- Supports one side of a tractor's thin ABS body shell behind the steering column, and ties it to the frame. The other side uses the same part turned over.
- Datum: distances out from the tractor's middle, heights from the ground, in mm.
- Shell: four panels, whose inside passes about (318, 1228), (408, 1238), (492, 1200), (520, 1137) and (552, 1106). The middle three points are seams.
- Frame beam: 25 mm square, running crosswise at height 1132.5, with 9 mm holes at 232 and 272.
- Handrail bearer: 25 mm square bar running fore and aft at 352, heights 1145 to 1170. It crosses this part's plane.
- The finished shell is lowered on from above.
- Load: 250 N from someone leaning on the shoulder, 490 out.
- 200 a year.

The panels are ABS, so a rib of ABS plate bonds well to them and expands with them. I cut it on a CNC router from 10 mm plate; the outline can follow any curve without a tool of its own. A laser would melt and char ABS this thick, and the fumes contain hydrogen cyanide. A 6 mm cutter also leaves the inside corners 3 mm round, where a sharp one could start a crack.

Its outer edge follows the four panels, set back 0.1 mm for adhesive. At each seam it steps back 8 mm, so it doesn't press on the panel edges.

The bearer crosses the rib, and the shell comes down from above. The rib therefore has a slot open at the bottom, 40 mm wide and reaching 1178 mm, which clears the bar by 7.5 mm each side and 8 mm above. About 50 mm of plate remains over the slot. At the slot's inner corner, 250 N at 158 mm gives 40 N m, or some 10 MPa, low for ABS.

Two 9 mm holes are drilled to match the beam.

The part in build123d (millimetres):

```python
"""Deck rib, drawn flat for the right side: X = 0 is the tractor's middle and -X is outward; Y is the height from the ground."""

import functools
import math
from build123d import *

SIDES = (-1, 1)  # right, left
UP = (Align.CENTER, Align.CENTER, Align.MIN)


def polar(r, angle, x=0, y=0):
    return (x + r * math.cos(math.radians(angle)), y + r * math.sin(math.radians(angle)))


def circle_of(count, pitch_d, start=0, x=0, y=0):
    return [polar(pitch_d / 2, start + 360 * k / count, x, y) for k in range(count)]


BAR = 25
HOOP_X = {"waist": 997.5, "nose": 1967.5}
POST_X = (-262, 100)
BEAM_Z = 1132.5
RIB_X = {"tail": POST_X[0] + BAR / 2, "deck": POST_X[1] + BAR / 2, "waist": HOOP_X["waist"] - BAR / 2 - 10, "bonnet": 1442, "nose": HOOP_X["nose"] + BAR / 2,
         "haunch": 345, "wing": 515, "sill": 730, "arch": 1680}
TAIL_RIB_BOLTS = [(-232, BEAM_Z), (-272, BEAM_Z)]


def at(origin, z=(0, 0, 1), x=None):
    """A place whose Z points along z."""
    z = Vector(z).normalized()
    x = Vector(x or ((0, 1, 0) if abs(z.X) > 0.99 else (1, 0, 0)))
    return Plane(origin=origin, x_dir=x - z * x.dot(z), z_dir=z).location


def athwart(x, y=0, z=0):
    """A place whose Z points forward and whose Y points up."""
    return at((x, y, z), (1, 0, 0))


def spot(place, x=0, y=0, z=0):
    return (place * Pos(x, y, z)).position


def way(place, x=0, y=0, z=1):
    return spot(place, x, y, z) - place.position


def plate(outline, t, holes=(), windows=()):
    """A flat piece on Z = 0. holes: (diameter, places)."""
    with BuildPart(mode=Mode.PRIVATE) as part:
        extrude(outline, t, dir=(0, 0, 1))
        for d, places in holes:
            with Locations(*places):
                Cylinder(d / 2, t, align=UP, mode=Mode.SUBTRACT)
        for window in windows:
            extrude(window, t, dir=(0, 0, 1), mode=Mode.SUBTRACT)
    return part.part


def bent(section, corners, radius):
    """Tube or rod bent through corners in the XY plane."""
    with BuildPart(mode=Mode.PRIVATE) as part:
        with BuildLine() as path:
            FilletPolyline(*corners, radius=radius)
        sweep(at((*corners[0], 0), Vector(corners[1]) - Vector(corners[0]), (0, 0, 1)) * section, path.wire())
    return part.part


SKIN = 3
RIB_T = 10
BOND = 0.1
CROWN = [(-340, -408, 1243), (-100, -412, 1243), (150, -408, 1238), (330, -385, 1240), (470, -335, 1262), (620, -262, 1298), (790, -212, 1328),
         (990, -204, 1344), (1230, -222, 1342), (1500, -242, 1310), (1750, -250, 1250), (1950, -258, 1172), (2070, -275, 1085), (2110, -295, 1005)]
SHOULDER = [(-340, -478, 1230), (-90, -488, 1216), (200, -492, 1200), (400, -484, 1192), (560, -448, 1204), (720, -392, 1240), (900, -345, 1274),
            (1100, -338, 1286), (1370, -354, 1268), (1620, -360, 1224), (1830, -350, 1150)]
TEMPLE = [SHOULDER[-1], (1852, -380, 1088), (1850, -430, 1024)]
CHEEK_TOP = [TEMPLE[-1], (2005, -398, 1018), CROWN[-1]]  # the band is parted here to suit the router's stroke
PILLAR = [TEMPLE[-1], (1852, -466, 938), (1885, -482, 830), (1950, -474, 690), (2005, -452, 540), (2035, -438, 430)]
CHEEK_FRONT = [CROWN[-1], (2114, -315, 880), (2150, -290, 740), (2190, -240, 580), (2200, -215, 430)]
CHEEK_FOOT = [CHEEK_FRONT[-1], (2132, -338, 430), PILLAR[-1]]
REAR_ARCH = [(-351, -487, 1160), (-150, -502, 1160), (0, -515, 1158), (160, -522, 1128), (320, -522, 1056), (450, -515, 955), (540, -502, 845), (580, -490, 755)]
REAR_LIP = [(-350, -500, 1128), (-150, -532, 1130), (0, -555, 1124), (145, -564, 1092), (295, -564, 1024), (418, -557, 930), (503, -540, 835), (556, -506, 752)]
SILL = [REAR_ARCH[-1], (980, -455, 766), (1295, -497, 878), (1703, -510, 878), (1912, -488, 590), (1985, -462, 430)]
FRONT_LIP = [(1955, -482, 430), (1880, -520, 565), (1715, -566, 786), (1330, -560, 786), (1130, -512, 709), (975, -478, 660), (590, -500, 655)]
BROW = [CROWN[-1], (2182, -200, 1005), (2228, -95, 992), (2240, 0, 990)]
COCKPIT_FRONT = [(805, -186, 1332), (1000, -166, 1349), (1160, -116, 1355), (1215, 0, 1357)]
COCKPIT_SIDE = [(780, -184, 1316), (620, -224, 1282), (470, -288, 1240), (340, -312, 1216), (150, -296, 1212)]
RAIL_Y, RAIL_FEET, RAIL_FOOT, RAIL_WIDE = 352, (-350, 262), 60, 48  # grab rails
DISPLAY_W, DISPLAY_Z = 200, (690, 930)


def across(half):
    """A line of the right side, carried on through the middle to the left."""
    return half + [(x, -y, z) for x, y, z in half[::-1] if y]


def straights(corners):
    return [list(pair) for pair in zip(corners, corners[1:])]


def on_nose(points, side=-1):
    return [(2200, side * y, z) for y, z in points]


def foot_hole(x):
    return [(x + a * (RAIL_FOOT / 2 + 6), -RAIL_Y + b * (RAIL_WIDE / 2 + 4), 1240) for a, b in ((-1, -1), (1, -1), (1, 1), (-1, 1))]


HEADLAMP_WINDOWS = [on_nose([(263, 961), (244, 960), (188, 880), (185, 799), (218, 790)], side) for side in SIDES]
PANELS = {
    "flank": dict(pull=(0, -1, 0.2), step=36, rim=[SHOULDER, TEMPLE, PILLAR, *straights([PILLAR[-1], *SILL[::-1]]), REAR_ARCH[::-1], [REAR_ARCH[0], SHOULDER[0]]], guides=[
        [(700, -420, 1195), (625, -458, 1140), (585, -480, 1065), (580, -492, 970), (600, -492, 860)],  # haunch
        [(860, -345, 1205), (775, -378, 1120), (725, -418, 1020), (715, -445, 900), (720, -455, 810)],  # scoop
        [(1000, -335, 1200), (1250, -358, 1190), (1500, -380, 1160), (1730, -386, 1118)],  # hollow under the band
        [(880, -378, 1075), (1020, -375, 1095), (1200, -395, 1120)],
        [(830, -446, 975), (980, -456, 985), (1130, -460, 1035), (1400, -472, 1050), (1700, -464, 1038)],  # crease
        [(950, -456, 870), (1200, -482, 930), (1500, -498, 955)]]),
    "band": dict(pull=(0.1, -0.38, 0.92), step=40, rim=[CROWN, CHEEK_TOP[::-1], TEMPLE[::-1], SHOULDER[::-1], [SHOULDER[0], CROWN[0]]], guides=[
        [(-250, -448, 1239), (170, -454, 1227), (370, -440, 1224), (520, -396, 1241), (670, -332, 1279), (850, -286, 1316), (1100, -285, 1328), (1400, -306, 1304),
         (1705, -312, 1242), (1905, -318, 1160), (1988, -354, 1078)]]),
    "cheek": dict(pull=(0.62, -0.78, 0), step=40, rim=[CHEEK_TOP, CHEEK_FRONT, CHEEK_FOOT, PILLAR[::-1]], guides=[[(2008, -412, 930), (2042, -406, 780), (2094, -363, 590)]]),
    "bonnet": dict(pull=(0.27, 0, 0.96), step=40, mirrored=True, rim=[across(COCKPIT_FRONT)[::-1], [COCKPIT_FRONT[0], CROWN[6]], CROWN[6:], across(BROW)], guides=[
        [(1330, 0, 1350), (1500, 0, 1331), (1750, 0, 1280), (1950, 0, 1218), (2110, 0, 1143), (2205, 0, 1058)],
        *([(1500, y, 1324), (1750, y, 1271), (1950, y, 1205), (2100, y, 1124), (2175, y, 1055)] for y in (-150, 150))]),
    "nose": dict(pull=(1, 0, 0), step=40, gap=2.8, mirrored=True, rim=[across(BROW)[::-1], CHEEK_FRONT, across([CHEEK_FRONT[-1], (2232, -110, 430), (2242, 0, 430)])],
                 guides=[[(2244, 0, 900), (2250, 0, 750), (2252, 0, 560)], *([(2230, y, 900), (2238, y, 750), (2241, y, 560)] for y in (-110, 110))],
                 windows=[across(on_nose([(DISPLAY_W / 2, z) for z in DISPLAY_Z])), *HEADLAMP_WINDOWS]),
    "light guide": dict(lies_on="nose", mirrored=True, windows=HEADLAMP_WINDOWS, rim=[
        across(on_nose([(168, 612), (112, 580), (0, 574)]))[::-1], *straights(on_nose([(168, 612), (232, 775), (288, 982), (234, 978), (168, 886), (165, 786), (204, 762), (150, 624)])),
        across(on_nose([(150, 624), (104, 599), (0, 594)]))]),
    "front arch": dict(pull=(0.06, -1, 0.25), step=32, close=True, rim=straights([*SILL, *FRONT_LIP, SILL[0]]), guides=[
        [(680, -484, 712), (980, -462, 717)], [(1130, -484, 775), (1310, -503, 828)], [(1380, -508, 828), (1690, -517, 828)]],
        windows=[[(1448, -507, 834), (1572, -507, 834), (1572, -507, 864), (1448, -507, 864)]]),
    "rear arch": dict(pull=(0.15, -0.88, 0.45), step=30, rim=[REAR_ARCH, [REAR_ARCH[-1], REAR_LIP[-1]], REAR_LIP[::-1], [REAR_LIP[0], REAR_ARCH[0]]], guides=[]),
    "deck wing": dict(pull=(0, 0, 1), turn=0.2, step=20, rim=[[(-306, -409, 1243), *CROWN[1:7]], [CROWN[6], COCKPIT_SIDE[0]], COCKPIT_SIDE, *straights([
        COCKPIT_SIDE[-1], (95, -262, 1207), (70, -204, 1195), (-95, -204, 1200), (-306, -293, 1256), (-306, -409, 1243)])],
        guides=[[(-150, -335, 1238), (100, -345, 1232), (330, -348, 1234), (470, -311, 1256), (620, -243, 1294)],
                [(205, -324, 1230), (135, -313, 1230), (76, -274, 1224), (52, -222, 1210)], [(35, -300, 1222), (5, -235, 1205)]],  # coaming, and the hollow behind it
        windows=[foot_hole(RAIL_FEET[1])]),
    "dash": dict(pull=(-0.37, 0, 0.93), step=20, mirrored=True, rim=[
        across([(600, -98, 1232), (562, -70, 1226), (552, 0, 1226)])[::-1], [(600, -98, 1232), (680, -112, 1248), (750, -124, 1288), (850, -148, 1320), (1010, -152, 1335)],
        [(1010, -152, 1335), (1010, -108, 1335)], [(1010, -108, 1335), (860, -92, 1324), (760, -80, 1295), (700, -70, 1258)], across([(700, -70, 1258), (680, -45, 1249), (676, 0, 1248)])],
        guides=[[(600, -60, 1238), (600, 60, 1238)], [(645, -60, 1240), (645, 60, 1240)]], windows=[[(623 + 0.93 * x, y, 1239 + 0.37 * x) for x, y in circle_of(12, 60)]]),
}


def edges_of(name):
    rim = PANELS[name]["rim"]
    return rim + [[(x, -y, z) for x, y, z in edge[::-1]] for edge in rim[-2:0:-1]] if PANELS[name].get("mirrored") else rim


def seat(name, side=-1):
    """Where a panel lies on the tractor: its Z is the pull."""
    name = PANELS[name].get("lies_on", name)
    points = [p for edge in edges_of(name) for p in edge]
    (x, y, z), (i, j, k) = [round((min(v) + max(v)) / 2) for v in zip(*points)], PANELS[name]["pull"]
    pull, along = Vector(i, -side * j, k).normalized(), Vector(0, 0, 1) if i == 1 else Vector(1, -side * PANELS[name].get("turn", 0), 0)
    return Plane(origin=(x, -side * y, z), x_dir=along - pull * along.dot(pull), z_dir=pull)


def stations(name, line, spacing):
    curve = Edge.make_spline([seat(name).to_local_coords(Vector(p)) for p in line])
    count = max(round(curve.length / spacing), len(line) - 1)
    return [curve @ (k / count) for k in range(count + 1)]


def fairing(points):
    """Height of the fairest surface through the points: a thin plate bent over them."""
    def bent(p, x, y):
        far = ((p[0] - x) ** 2 + (p[1] - y) ** 2) / 1e4
        return far and far * math.log(far)
    n = len(points)
    rows = [[bent(q, p[0], p[1]) + 0.01 * (q is p) for q in points] + [1, p[0] / 100, p[1] / 100, p[2]] for p in points]
    rows += [[row[n + k] for row in rows] + [0] * 4 for k in range(3)]
    for i in range(n + 3):
        k = max(range(i, n + 3), key=lambda k: abs(rows[k][i]))
        rows[i], rows[k] = rows[k], rows[i]
        lead = rows[i] = [v / rows[i][i] for v in rows[i]]
        rows = [row if row is lead else [v - row[i] * w for v, w in zip(row, lead)] for row in rows]
    share = [row[-1] for row in rows]
    return lambda x, y: sum(s * bent(p, x, y) for s, p in zip(share, points)) + share[n] + (share[n + 1] * x + share[n + 2] * y) / 100


@functools.cache
def sections(name):
    """Rows of (x, y, z, steepness) on the middle of a panel's wall, running on past its edges."""
    step = PANELS[name]["step"]
    spacing = step if PANELS[name].get("close") else 2 * step
    points = [tuple(p) for edge in edges_of(name) for p in stations(name, edge, spacing)[:-1]]
    height = fairing(points + [tuple(p) for line in PANELS[name]["guides"] for p in stations(name, line, spacing)])
    xs, ys = [[k * step for k in range(math.floor((min(v) - 45) / step), math.ceil((max(v) + 45) / step) + 1)] for v in list(zip(*points))[:2]]
    return [[(x, y, z := height(x, y), math.hypot(1, height(x + 1, y) - z, height(x, y + 1) - z)) for y in ys] for x in xs]


@functools.cache
def buck(name, out):
    """The solid under a panel's surface, so far outside the middle of its wall."""
    rows, wires = sections(name), []
    floor = min(p[2] for row in rows for p in row) - 40 + out
    for row in rows:
        top = [Vector(x, y, z + out * steep) for x, y, z, steep in row]
        sides = Wire.make_polygon([top[-1], (top[-1].X, top[-1].Y, floor), (top[0].X, top[0].Y, floor), top[0]], close=False)
        wires.append(Wire([Edge.make_spline(top, parameters=list(range(len(top)))), *sides.edges()]))
    return Solid.make_loft(wires)


def rib(place, runs, inner, holes=()):
    """A plate whose edge follows the inside of the shell. runs: (panel, from, to), anticlockwise on the plate; inner: the corners that close it."""
    lines, relief = [], {}
    for name, a, b in runs:
        inside, to_panel = max(buck(name, -SKIN / 2).faces(), key=lambda f: min(v.Z for v in f.vertices())), seat(name).location.inverse() * place
        a, b = Vector(a), Vector(b)
        out, count = Vector(b.Y - a.Y, a.X - b.X).normalized(), max(round((b - a).length / 20), 4)

        def reach(p, z):
            start = spot(to_panel, p.X, p.Y, z)
            return min(((hit - start).dot(way(to_panel, *out)) for hit, _ in inside.find_intersection_points(Axis(start, way(to_panel, *out)))), key=abs)
        lines.append([p + out * (min(reach(p, 0), reach(p, RIB_T)) - BOND) for p in (a + (b - a) * (k / count) for k in range(count + 1))])
        relief.update({tuple(p): p - out * 8 for p in lines[-1][::count]})  # the edge steps back under each seam
    with BuildSketch(mode=Mode.PRIVATE) as outline:
        with BuildLine():
            for line, following in zip(lines, lines[1:] + [None]):
                Spline(line)
                start = (following or lines[0])[0]
                Polyline(line[-1], relief[tuple(line[-1])], *([] if following else inner), relief[tuple(start)], start)
        make_face()
    return plate(outline.sketch.face(), RIB_T, holes)


inner = [(-500, 1116), (-372, 1116), (-372, 1178), (-332, 1178), (-332, 1116), (-212, 1116), (-212, 1160)]

result = rib(athwart(RIB_X["deck"]), [("deck wing", (-318, 1228), (-398, 1235)), ("band", (-418, 1234), (-482, 1206)), ("flank", (-494, 1192), (-514, 1148)),
                                    ("rear arch", (-526, 1130), (-552, 1106))], inner, [(9, TAIL_RIB_BOLTS)])
```
